The gripper of a teaching robot needs a frame that holds its servo and guides two jaws. Origin: the servo's output axis at wrist height; x to the rear, z up, jaws slide along y.

- Rear: a flat plate at x = 14, 68 × 27 mm, with 4-40 bolt holes at y = ±30.5, z = ±10. Two screw heads, 4.2 mm across, stand proud of it at y = ±8.35, z = 0.
- Servo from below: case x = ±9.9, y = −10.2 to 30.4; lug undersides at z = −7, lugs 18.4 mm wide, y = −16.6 to 36.8; crown top at z = 3 with a 13 mm boss to z = 4. Torque 0.4 N m. Once its crank is off, users change it without tools.
- Jaws: guided between x = −13 and 3, gripping 29 mm ahead with 9 N. Each has a rear tongue, z = 5.1 to 7, reaching x = 11.2. In front, each passes round the guide and reaches back under it to x = −12.2, below z = 2.9.
- Crank and links sweep above z = 8.6, the crank to 13 mm from its axis and the links to y = ±29.5; the crank's 9 mm hub comes down to z = 4.5.

2,000 a year, indoors.

Sliding guides and tool-free servo changes both point to acetal: it runs well against other plastics and bends without cracking. Rails, hooks and plate come out of one mould.

A 2 mm deck lies on the servo's crown, and its 13.2 mm bore centres the boss. Three hooks snap under the lugs. Each is 1.1 mm thick, about 10 mm long and has a 0.7 mm barb, so it strains by 1.5 × 1.1 × 0.7 / 10² = 1.2% when it opens. A front wall and two rear ribs take the servo's torque.

Two rails, 1.5 mm high, guide the jaws on their facing sides. The rear one is interrupted for 16 mm, where the crank's hub turns. Keepers on the back plate reach over the jaws' tongues and stop them lifting.

Windows in the deck let the mould form the barbs and the keepers' undersides. Slides form the slot in the front wall and the holes in the back plate, which include room for the two screw heads. The plate's top is cut away for the crank and links. Three bolts hold the frame: the hole at y = 30.5, z = −10 stays empty, as the servo and a hook leave no room for a nut there.

CAD program (CadQuery, mm):

```python
"""Gripper body. The servo goes in from below until its crown meets the deck and the hooks close under its lugs."""

import math
import cadquery as cq

PLATE = 3  # polycarbonate
PATTERN_D = 16.7
HOLE_4_40 = 3.1


class STANDARD:  # HS-422
    length, width, axis, top, boss_d, lugs = 40.6, 19.8, 10.2, 10, 13, 53.4


WRIST_FORK_DEPTH = 28
CRANK_AHEAD = 45  # of the wrist axis
GRIP_W, GRIP_H, GRIP_CORNER, GRIP_BOLT_Y, GRIP_BOLT_Z = 68, 27, 3, 30.5, 10
GRIP_LUG_Z, GRIP_WALL, GRIP_BACK, GRIP_DRAFT = -7, 2, 2.5, 0.6
DECK_W, DECK_BORE, POCKET_END_DEPTH, POCKET_RIBS = 66, STANDARD.boss_d + 0.2, 5, (0, 28)
HOOK_T, HOOK_BARB, HOOK_RAMP, HOOK_PLAY, HOOK_WINDOW, END_HOOK_W, SIDE_HOOK_W = 1.1, 0.7, 2, 0.1, 2.3, 5.6, 3  # snap hooks under the servo's lugs
SHUT_OFF_DRAFT = 3  # of the hooks' sides, and of the mould's blades that lie along them
FRONT_SLOT, FRONT_SLOT_Z = (7, 1.5), -3
RAIL_X, REAR_RAIL_X, REAR_RAIL_GAP, RAIL_RISE, KEEPER_W, KEEPER_T, KEEPER_Y = -13, 3, 16, 1.5, 1.7, 1.5, (4, 23)
SWING_ROOM = 53
JAW_TOP = 8.6
JAW_BOTTOM = -9.4
PAN_2 = (4.2, 1.6)


def case_middle(servo):
    return servo.length / 2 - servo.axis


def lug_width(servo):
    return servo.width - 1.4


BACK_X = CRANK_AHEAD - WRIST_FORK_DEPTH - PLATE  # the gripper's mounting face
DECK_Z = GRIP_LUG_Z + STANDARD.top
HOOK_Z = GRIP_LUG_Z - HOOK_PLAY


def back_face(z):
    """The back plate's inner face, drafted both ways from the deck's underside."""
    return BACK_X - GRIP_BACK + abs(z - DECK_Z) * math.tan(math.radians(GRIP_DRAFT))


def keeper_windows(height):
    """Openings in the deck through which the mould forms the undersides of the keepers."""
    x, y = back_face(DECK_Z) - KEEPER_W, sum(KEEPER_Y) / 2
    return (
        cq.Workplane("XY", origin=(0, 0, DECK_Z))
        .pushPoints([(x, -y), (x, y)])
        .rect(KEEPER_W + 0.05, KEEPER_Y[1] - KEEPER_Y[0], centered=(False, True))
        .extrude(height)
    )


def back_holes():
    """In the back plate: four bolt holes, and room for the two screw heads on the plate behind it."""
    return (
        cq.Workplane("YZ", origin=(BACK_X, 0, 0))
        .rarray(2 * GRIP_BOLT_Y, 2 * GRIP_BOLT_Z, 2, 2)
        .circle(HOLE_4_40 / 2)
        .pushPoints([(-PATTERN_D / 2, 0), (PATTERN_D / 2, 0)])
        .circle(PAN_2[0] / 2 + 0.4)
        .extrude(-GRIP_BACK)
    )


def hook_seats():
    """Each hook's width at its root, and its place at the edge of a lug, with +x away from the servo: one at the near lug's end, two beside the far lug."""
    end, side, far = case_middle(STANDARD) - STANDARD.lugs / 2 - HOOK_PLAY, lug_width(STANDARD) / 2 + HOOK_PLAY, (DECK_W - SIDE_HOOK_W) / 2
    return [
        (END_HOOK_W, cq.Location((0, end, 0), (0, 0, 1), -90)),
        (SIDE_HOOK_W, cq.Location((side, far, 0))),
        (SIDE_HOOK_W, cq.Location((-side, far, 0), (0, 0, 1), 180)),
    ]


def hook(width):
    lean, tip = (DECK_Z - HOOK_Z) * math.tan(math.radians(GRIP_DRAFT)), HOOK_Z - HOOK_RAMP
    profile = (
        cq.Workplane("XZ")
        .polyline([(lean, DECK_Z), (0, HOOK_Z), (-HOOK_BARB, HOOK_Z), (-HOOK_BARB, HOOK_Z - 0.3), (0.1, tip), (HOOK_T - lean / 2, tip), (HOOK_T + lean, DECK_Z)])
        .close()
        .extrude(width, both=True)
    )
    return (
        cq.Workplane("XY", origin=(0, 0, DECK_Z))
        .rect(4 * HOOK_T, width)
        .extrude(tip - DECK_Z, taper=SHUT_OFF_DRAFT)
        .intersect(profile)
    )


def hook_windows(height):
    """Openings in the deck through which the mould forms the hooks' barbs."""
    lean = (DECK_Z - HOOK_Z) * math.tan(math.radians(GRIP_DRAFT))
    windows = cq.Workplane("XY")
    for width, seat in hook_seats():
        window = cq.Workplane("XY", origin=(lean - HOOK_WINDOW, 0, DECK_Z)).box(HOOK_WINDOW, width, height, centered=(False, True, False))
        windows = windows.add(window.val().moved(seat))
    return windows


def front_slot():
    return (
        cq.Workplane("YZ", origin=(-half, 0, 0))
        .center(0, FRONT_SLOT_Z)
        .slot2D(*FRONT_SLOT)
        .extrude(-GRIP_WALL)
    )


inner, half, under, far = back_face(DECK_Z), STANDARD.width / 2, JAW_TOP - KEEPER_T, STANDARD.length - STANDARD.axis

# back plate
outline = cq.Workplane("YZ").rect(GRIP_W, GRIP_H).extrude(BACK_X).edges("|X").fillet(GRIP_CORNER)
# the crank and the links swing over its middle
swing_top = SWING_ROOM / 2
swing_bottom = swing_top - GRIP_H / 2 * math.tan(math.radians(3))
swing = (
    cq.Workplane("YZ")
    .polyline([(-swing_bottom, JAW_TOP), (swing_bottom, JAW_TOP), (swing_top, JAW_TOP + GRIP_H / 2), (-swing_top, JAW_TOP + GRIP_H / 2)])
    .close()
    .extrude(BACK_X)
)
body = (
    cq.Workplane("XZ")
    .polyline([(BACK_X, -GRIP_H / 2), (BACK_X, GRIP_H / 2), (back_face(GRIP_H / 2), GRIP_H / 2), (inner, DECK_Z), (back_face(-GRIP_H / 2), -GRIP_H / 2)])
    .close()
    .extrude(GRIP_W / 2, both=True)
    .intersect(outline)
    .cut(swing)
)

# deck
deck = cq.Workplane("XY", origin=(RAIL_X - 1, 0, DECK_Z)).box(BACK_X - RAIL_X + 1, DECK_W, GRIP_WALL, centered=(False, True, False))
body = body.union(deck)

# front rail, and the rear rail on both sides of the crank's hub
rear_rail_y = (DECK_W + REAR_RAIL_GAP) / 4
rails = (
    cq.Workplane("XY", origin=(0, 0, DECK_Z))
    .moveTo(RAIL_X - GRIP_WALL / 2, 0)
    .rect(GRIP_WALL, DECK_W)
    .pushPoints([(REAR_RAIL_X + GRIP_WALL / 2, -rear_rail_y), (REAR_RAIL_X + GRIP_WALL / 2, rear_rail_y)])
    .rect(GRIP_WALL, (DECK_W - REAR_RAIL_GAP) / 2)
    .extrude(GRIP_WALL + RAIL_RISE, taper=GRIP_DRAFT)
)
body = body.union(rails)

# front wall and ribs, which take the servo's torque
walls = (
    cq.Workplane("XY", origin=(0, 0, DECK_Z))
    .moveTo(-half - GRIP_WALL, -DECK_W / 2)
    .rect(GRIP_WALL, DECK_W / 2 + POCKET_RIBS[-1] + GRIP_WALL / 2, centered=False)
    .pushPoints([(half, y) for y in POCKET_RIBS])
    .rect(BACK_X - half - 1, GRIP_WALL, centered=(False, True))
    .extrude(JAW_BOTTOM - DECK_Z, taper=GRIP_DRAFT)
)
body = body.union(walls)

# the pocket's ends stop short of the windows
pocket_ends = (
    cq.Workplane("XY", origin=(0, 0, DECK_Z))
    .moveTo(-inner, -STANDARD.axis - GRIP_WALL)
    .rect(2 * inner - KEEPER_W, GRIP_WALL, centered=False)
    .moveTo(0, far + GRIP_WALL / 2)
    .rect(lug_width(STANDARD) - 2 * HOOK_WINDOW - 2, GRIP_WALL)
    .extrude(-POCKET_END_DEPTH, taper=GRIP_DRAFT)
)
body = body.union(pocket_ends)

for width, seat in hook_seats():
    body = body.union(cq.Workplane(obj=hook(width).val().moved(seat)))

bore = cq.Workplane("XY", origin=(0, 0, DECK_Z)).circle(DECK_BORE / 2).extrude(under - DECK_Z)
body = body.cut(bore).cut(keeper_windows(under - DECK_Z)).cut(hook_windows(under - DECK_Z))

# keepers over the jaws' tongues
for y in (-KEEPER_Y[0], KEEPER_Y[1]):
    keeper = (
        cq.Workplane("XZ", origin=(0, y, 0))
        .polyline([(inner, DECK_Z), (BACK_X, DECK_Z), (BACK_X, JAW_TOP), (inner - KEEPER_W, JAW_TOP), (inner - KEEPER_W, under), (2 * inner - back_face(under), under)])
        .close()
        .extrude(KEEPER_Y[1] - KEEPER_Y[0])
    )
    body = body.union(keeper)

result = body.cut(back_holes()).cut(front_slot())
```
